Two of these discs orbit inside a ring of pins in a robot-joint reducer and turn its output. They run side by side in opposite phase, and one drawing should serve for both. The cranks' eccentrics are placed from the disc's own centre; crank axes, pins, posts and pinion from the main axis, 1.4 mm away.

- Ring: 40 pins of 6 mm on a 150 mm circle. Forty turns of the cranks, counted against the output, must give one turn of the output.
- Three cranks at radius 42, at 60, 180 and 300 degrees, with a throw of 1.4 mm. Their needle rollers run straight in the disc, on a 40 mm circle.
- Three carrier posts at 0, 120 and 240 degrees pass through: radii 28 to 62, 28 mm from the crank axes, corners R6.
- A 32.7 mm pinion passes the centre.
- Axial room: 12 mm a disc.
- Emergency torque per disc 1,960 N m; up to 27.6 kN on each crank bore.
- Backlash from the lobes: under half an arcminute at the output.
- 20,000 a year.

Forty pins and a creep of one lobe per orbit call for 39 lobes. Their outline is a shortened epitrochoid, relieved by about 0.02 mm at tip and root so that the flanks do the work.

Rollers and pins run directly on the disc, so it is 16MnCr5, forged and pierced, milled with stock and carburised. The bores are ground, and the lobes form-ground from them, which holds the backlash.

The lobes are turned a quarter pitch, 2.3 degrees, from the crank bores. Turned over, the disc stands half a pitch away from its twin, just what opposite phase needs. A dimple marks the outward face.

The windows are 2 mm larger than the posts all round, for the throw and 0.6 mm more. This leaves 6 mm between window and crank bore. The 36 mm centre bore clears the pinion by 0.25 mm at full throw. The thickness of 11.9 mm leaves 0.1 mm of end play.

CAD program (build123d, mm):

```python
"""Cycloid disc."""

import math
from build123d import *

LEAD = 0.5  # lead-in of seats and bores
DRILL_POINT = 140
PINS = 40
LOBES = PINS - 1
PIN_CIRCLE = 150
PIN_D = 6
PIN_PLAY = 0.004  # the pins turn in their grooves
THROW = 1.4
STAGE_HALF = 12  # room for one disc
END_PLAY = 0.1
DISC_T = STAGE_HALF - END_PLAY
RELIEF_CIRCLE, RELIEF_PIN = 0.05, 0.03  # taken off the generating radii: 0.02 free at tip and root, 0.003 on the flank
LOBE_PHASE = 90 / LOBES  # a quarter pitch off the crank bores, so that one disc turned over is the other
DISC_BORE = 36  # passes the pinion's tips at full throw
DISC_MARK_D, DISC_MARK_R, DISC_MARK_ANGLE = 2, 60, 38  # a dimple on the face that looks away from the other disc
WINDOW_CLEAR = THROW + 0.6
CRANKS = 3
CRANK_R = 42
CRANK_ANGLES = [360 * (k + 0.5) / CRANKS for k in range(CRANKS)]
POST_OUTER_R, POST_INNER_R, POST_FLANK_R, POST_CORNER_R = 62, 28, 28, 6
NEEDLE_OD = 40


def polar(radius, angle):
    return radius * math.cos(math.radians(angle)), radius * math.sin(math.radians(angle))


CRANK_SPOTS = [polar(CRANK_R, a) for a in CRANK_ANGLES]
DISC_MARK_SPOT = polar(DISC_MARK_R, DISC_MARK_ANGLE)


def point_height(d, angle=DRILL_POINT):
    return d / 2 / math.tan(math.radians(angle / 2))


def half_section(*corners):
    """The section of a round piece, from corners (diameter, z) or (diameter, z, chamfer); a negative chamfer is a fillet."""
    with BuildSketch(Plane.XZ) as section:
        Polygon(*[(c[0] / 2, c[1]) for c in corners], align=None)
        for d, z, size in (c for c in corners if len(c) == 3):
            corner = section.vertices().sort_by_distance((d / 2, z, 0))[0]
            chamfer(corner, size) if size > 0 else fillet(corner, -size)
    return section.sketch


def hole(*corners):
    """The room of a stepped hole along z, from the corners (diameter, z) of its wall."""
    with BuildPart() as room:
        ends = [(0, z) for d, z, *_ in (corners[-1], corners[0]) if d]
        revolve(half_section(*corners, *ends), Axis.Z)
    return room.part


def through_hole(d, z0, z1, lead0, lead1):
    """A hole from z0 up to z1 with a chamfer at each mouth."""
    return hole((d + 2 * lead0, z0), (d, z0 + lead0), (d, z1 - lead1), (d + 2 * lead1, z1))


def lobe_point(lobe, stock=0.0):
    """A point of the disc's rim, so many lobes past the first root: the shortened epitrochoid, less a pin's radius."""
    t = 2 * math.pi * lobe / LOBES
    circle_r, pin_r = PIN_CIRCLE / 2 - RELIEF_CIRCLE, PIN_D / 2 - PIN_PLAY - RELIEF_PIN - stock
    centre = Vector(circle_r * math.cos(t) - THROW * math.cos(PINS * t), circle_r * math.sin(t) - THROW * math.sin(PINS * t))
    outward = Vector(circle_r * math.cos(t) - THROW * PINS * math.cos(PINS * t), circle_r * math.sin(t) - THROW * PINS * math.sin(PINS * t))
    return (centre - outward.normalized() * pin_r).rotate(Axis.Z, LOBE_PHASE)


def posts(grow=0.0):
    """The three rounded triangles between the cranks: the carrier's posts or, grown, the discs' windows."""
    with BuildSketch() as shapes:
        Circle(POST_OUTER_R + grow)
        Circle(POST_INNER_R - grow, mode=Mode.SUBTRACT)
        with Locations(*CRANK_SPOTS):
            Circle(POST_FLANK_R - grow, mode=Mode.SUBTRACT)
        corners = [v for v in shapes.vertices() if min(abs(math.dist((v.X, v.Y), c) - POST_FLANK_R + grow) for c in CRANK_SPOTS) < 0.001]
        fillet(corners, POST_CORNER_R + grow)
    return shapes.sketch


root, steps = 0.02, 24  # share of a pitch that is a plain arc to each side of a root; points of a lobe
with BuildPart() as disc:
    with BuildSketch():
        with BuildLine():
            for lobe in range(LOBES):
                ThreePointArc(lobe_point(lobe - root), lobe_point(lobe), lobe_point(lobe + root))
                Spline(*[lobe_point(lobe + root + (1 - 2 * root) * (1 - math.cos(math.pi * k / steps)) / 2) for k in range(steps + 1)])
        make_face()
        add(posts(WINDOW_CLEAR), mode=Mode.SUBTRACT)
    extrude(amount=DISC_T / 2, both=True)
    add(through_hole(DISC_BORE, -DISC_T / 2, DISC_T / 2, LEAD, LEAD), mode=Mode.SUBTRACT)
    with Locations(*CRANK_SPOTS):  # outer raceways of the needles
        add(through_hole(NEEDLE_OD, -DISC_T / 2, DISC_T / 2, LEAD, LEAD), mode=Mode.SUBTRACT)
    with Locations(DISC_MARK_SPOT):
        add(hole((0, DISC_T / 2 - point_height(DISC_MARK_D, 90)), (DISC_MARK_D, DISC_T / 2)), mode=Mode.SUBTRACT)

result = disc.part
```
